Fingers must be kept out of a gear train on the outside of a machine's left frame. This part is the wall around it; a separate folded plate, welded inside, will close the outer end and the underside.

Datum: middle of the frame's foot, (rearward, up) in mm, and outward from the frame's outer face. The gears fill the space from -49 to 48 rearward and 123 to 222 up, and their end screws reach 49 outward. The frame is 240 high with a flat front edge at -75; its top front corner is cut off from (-30, 240) to (-75, 197). The front edge has two M6 threads, at heights 138 and 182, 8.5 inward of the outer face. An M12 adjusting screw stands out of the same edge at height 131, 22.5 inward; its star knob starts 34 in front of the edge with a 21 mm hub, and widens to 45 mm at 44.

Somebody will lean on it: allow 300 N downward. It comes off for greasing. 600 a year, indoors.

The gears need a wall in front, above and behind, fixed only at the frame's front edge. One strip of 2.5 mm S235, bent three times, gives that. It is laser cut, folded, welded to its end plate and powder coated.

The wall follows the frame's outline, sloping corner included, and ends flush with its top. It runs down to height 87, well below the gears, and back to 85. At 66.5 mm deep, set 1 mm off the rough cast face, it leaves more than 15 mm between the end screws and the end plate.

At the front, a tab 105 mm high runs on for 16.5 mm and lies flat on the frame's edge. It has two 6.6 mm holes for the M6 screws, so the cover comes off from the front. The lower screw sits behind the star knob: an L-shaped hex key reaches it, a straight driver doesn't. The tab ends 15.5 inward of the frame's outer face, 1 mm short of the M12 screw. The tall tab spreads the pull of a leaning hand. Whether it stays in shape under 300 N is to be tested.

CAD program (CadQuery, mm):

```python
"""Gear cover: x rearward and y up from the middle of the frame's foot.

z = 0 is the cover's outer end, 67.5 outward of the frame's outer face; z runs inward.
"""

import cadquery as cq

CLEAR = {6: 6.6, 8: 9, 10: 11, 12: 13.5}  # ISO 273 clearance holes
FRAME_IN, FRAME_T, FRAME_D, FRAME_H = 507, 45, 150, 240
FRAME_OUT = FRAME_IN + FRAME_T
FRONT = -FRAME_D / 2
STOCK = 2
LEFT_BROW = ((-30, FRAME_H), (FRONT - STOCK, 195))
COVER_T, COVER_DEPTH, COVER_LAP, COVER_LOW, COVER_BACK = 2.5, 66.5, 16.5, 87, 85  # sheet, depth, tab's reach, lower edge, back
COVER_GAP = 1  # off the frame's cast face
COVER_X = FRAME_OUT + COVER_GAP + COVER_DEPTH
COVER_OUTLINE = ((COVER_BACK, COVER_LOW), (COVER_BACK, FRAME_H), LEFT_BROW[0], (FRONT - COVER_T, LEFT_BROW[1][1]), (FRONT - COVER_T, COVER_LOW))
COVER_LAP_H = 105
COVER_SCREW_IN = 8.5
COVER_SCREW_HS = (138, 182)

COVER_HOLE_Z = COVER_X - FRAME_OUT + COVER_SCREW_IN

# The folded sheet, open below and at both ends
cover = (
    cq.Workplane("XY")
    .polyline(COVER_OUTLINE)
    .close()
    .extrude(COVER_DEPTH)
    .edges("|Z and (not <Y)")
    .fillet(2 * COVER_T)
    .faces("|Z or <Y")
    .shell(-COVER_T)
)

# The lap on the frame's front, with its screw holes
lap = cq.Workplane("XY", origin=(FRONT - COVER_T, COVER_LOW, COVER_DEPTH)).box(
    COVER_T, COVER_LAP_H, COVER_LAP, centered=False
)
holes = (
    cq.Workplane("YZ", origin=(FRONT, 0, 0))
    .pushPoints([(h, COVER_HOLE_Z) for h in COVER_SCREW_HS])
    .circle(CLEAR[6] / 2)
    .extrude(-COVER_T)
)

result = cover.union(lap).cut(holes)
```
